- Pressure-sensitive layer in a tactile pad for robot fingers. Squeezing it must change how well it conducts heat; a heated element beneath it reads the change.
- The pad is 10 mm square. Below this layer lies a circuit foil, above it a layer of solid silicone.
- The foil carries two elements that stand up into this layer. Each needs a space of 2.8 × 1.4 mm, 0.6 mm high: one at the pad's centre, one 2.9 mm from it in y.
- At the opposite edge are five solder lands, 0.8 mm apart, centred on x 0 at y −3.1. Three wires go up from there to lands at the same y on another foil above. All must stay free of this layer.
- Load: up to 11 N over the face, released completely each time.
- Room temperature, elements a few degrees warmer. 400 a year.

A solid rubber hardly changes its heat conduction when pressed. An open-cell foam does, because air leaves and the cell walls close up. I use silicone foam with 2% of silver, which raises the conduction of the walls and so the signal.

It is cast in a pocket mould with citric acid grains in the mix, and ethanol then leaches the grains out. The solid silicone layer lies in the mould as an insert. The foam bonds to it without glue, which would fill the cells.

The block is 10 × 10 × 4 mm. Two pockets in its underside bed the elements, so they don't hold the foam off the foil, and 3.4 mm of foam stays above each of them to be squeezed. A notch 5 mm wide and 2.4 mm deep runs through the full thickness at one edge. It frees lands and wires, and leaves 88 mm² of foam: 11 N makes about 0.125 MPa.

CAD program (CadQuery, mm):

```python
"""Porous core. Its underside lies on a foil: a notch leaves the lands open, and pockets bed the two elements."""

import cadquery as cq

PAD = 10
CORE_T = 4
COLD_R = 2.9
ELEMENT_POCKET = (2.8, 1.4, 0.6)
LAND_NOTCH = (5, 2.4)

thickness = CORE_T

width, length, depth = ELEMENT_POCKET

notch = (
    cq.Workplane("XY", origin=(0, -PAD / 2, 0))
    .rect(LAND_NOTCH[0], 2 * LAND_NOTCH[1])
    .extrude(thickness)
    .edges("|Z")
    .fillet(0.5)
)

pockets = (
    cq.Workplane("XY")
    .pushPoints([(0, 0), (0, COLD_R)])
    .rect(width, length)
    .extrude(depth)
    .edges("|Z")
    .fillet(0.3)
)

layer = (
    cq.Workplane("XY")
    .rect(PAD, PAD)
    .extrude(thickness)
    .cut(notch)
    .cut(pockets)
)

result = layer
```
